Outside switches read a small air cylinder's position from a ring magnet on its piston rod. The magnet is 15.5 mm outside, 10 mm inside, 3.5 mm thick and brittle. Your part holds it.

Take the flat face of the piston as datum; the magnet lies against it. Your part sits on a 4.97 mm spigot and is clamped against that face by a rod shoulder 7.67 mm across, with up to 2000 N that must not pass through the magnet. It has up to 8 mm of length.

The far side also stops the stroke: it lands on an elastic pad 12 mm in diameter, with a peak of about 450 N. Air enters through the wall of the 16 mm bore, between 0.1 and 1.1 mm short of the pad's face, and must not be shut off. Nothing but the piston's seal may touch the bore. 5,000 a year, in dry air.

The clamp load needs a path of its own, so the magnet sits around a step 9.8 mm in diameter and 3.7 mm long. That is 0.2 mm longer than the magnet, which therefore stays free of the clamp.

I turn the part from 6061-T6 and chromate it; it is light, and the load allows it. The smallest contact is under the rod's shoulder, between 7.67 mm and the chamfered bore at 5.6 mm: 2000 / 21.6 = 93 MPa.

Behind the step, a 15.7 mm flange backs the magnet and clears the bore by 0.15 mm a side. A boss of 12 mm, 1.2 mm high, lands on the pad. The flange's rim stays that far back, so the air hole remains open at the stop. The whole length is 7 mm. Chamfers of 0.3 mm ease the magnet and the spigot in.

CAD program (CadQuery, mm):

```python
"""Spacer. z = 0 lies against the piston."""

import cadquery as cq

BORE = 16
LEAD_IN = 0.3  # chamfer on what is put into something, and on what takes it
SPACER_L = 7
PISTON_D = BORE - 0.3  # only the piston's seal touches the bore
BOSS_D, BOSS_H = 12, 1.2  # lands on the bumper and keeps the orifice open
SPIGOT = 5  # H7, for the rod's spigot
MAGNET_BORE = 10
MAGNET_T = 3.5
MAGNET_SEAT_D, MAGNET_SEAT_L = MAGNET_BORE - 0.2, MAGNET_T + 0.2  # the clamp load passes the magnet by

rim = SPACER_L - BOSS_H
spacer = (
    cq.Workplane("XY")
    .circle(MAGNET_SEAT_D / 2)
    .extrude(MAGNET_SEAT_L)
    .faces(">Z")
    .workplane()
    .circle(PISTON_D / 2)
    .extrude(rim - MAGNET_SEAT_L)
    .faces(">Z")
    .workplane()
    .circle(BOSS_D / 2)
    .extrude(BOSS_H)
    .faces(">Z")
    .workplane()
    .hole(SPIGOT)
    .faces("<Z or >Z")
    .edges()
    .chamfer(LEAD_IN)
    .edges(cq.selectors.RadiusNthSelector(-1))
    .chamfer(LEAD_IN)
)

result = spacer
```
